A short upright shaft takes power from a double gear inside a robot's gearbox to a belt-drive gear on top of it. With the shaft's lower end as zero (mm), the lower bearing is a 2.2 bore that reaches up to 2.0, and the upper one a 3.2 bore from 8.8 to 11.7. The double gear, bore 1.95, fills 2.2 to 8.6; the belt gear, also 1.95, fills 12.1 to 18.7. Both must turn with the shaft and sit at exactly these heights without gauging. Speed is 350 rpm. The belts take at most 8 mN·m, and a jam loads the lower bearing with up to 18 N. Grease is present, and 200,000 shafts are used a year.

Each gear has to find its height by itself, so the shaft is stepped: 2 mm up to 8.6, 3 mm to 12.1, and 2 mm again to its end at 18.7. The gears are pressed on from opposite ends until they meet the two shoulders. The thick middle also runs in the upper bearing with 0.2 mm of play.

At this volume it is headed from 3 mm wire. Both ends are extruded down to 2 mm, which wastes no steel, then the gears' seats are knurled and the shaft is nickel-plated.

The loads are small for steel. In a jam, 18 N at 4.4 mm, from the lower bearing's middle to the gear's, bends the 2 mm steel to 100 MPa at most, and 8 mN·m twists the upper end to 5 MPa. Chamfers of 0.3 mm lead both ends into their gears.

The part in CadQuery (millimetres):

```python
"""Middle shaft."""

import cadquery as cq

PLAY = 0.2
SHAFT_D = 3
PIN_D = 2
Z_WORM = 35.4
FACE = 3
Z_GEAR_TOP = Z_WORM + FACE / 2 + PLAY
Z_TAKEOFF = 40.6
Z_PIN = 28.5
Z_BELT = 45.4
PULLEY_W = 3.6
Z_PULLEY_TOP = Z_BELT + PULLEY_W / 2


def turned(points):
    """Revolves the (r, z) outline about an upright axis."""
    return cq.Workplane("XZ").polyline(points).close().revolve(360, (0, 0), (0, 1))


def shaft_profile(*steps):
    """The (r, z) outline of a shaft with chamfered ends that stands on z = 0; each step is a diameter and the height at which it ends."""
    starts = [0.3, *[end for _, end in steps[:-1]]]
    sides = [(d / 2, z) for (d, end), start in zip(steps, starts) for z in (start, end)]
    r, length = sides.pop()
    return [(0, 0), (sides[0][0] - 0.3, 0), *sides, (r, length - 0.3), (r - 0.3, length), (0, length)]


def shaft(*steps):
    return turned(shaft_profile(*steps))


MIDDLE_SHAFT_STEPS = [(d, z - Z_PIN) for d, z in ((PIN_D, Z_GEAR_TOP), (SHAFT_D, Z_TAKEOFF), (PIN_D, Z_PULLEY_TOP))]


def make_middle_shaft():
    return shaft(*MIDDLE_SHAFT_STEPS)


result = make_middle_shaft()
```
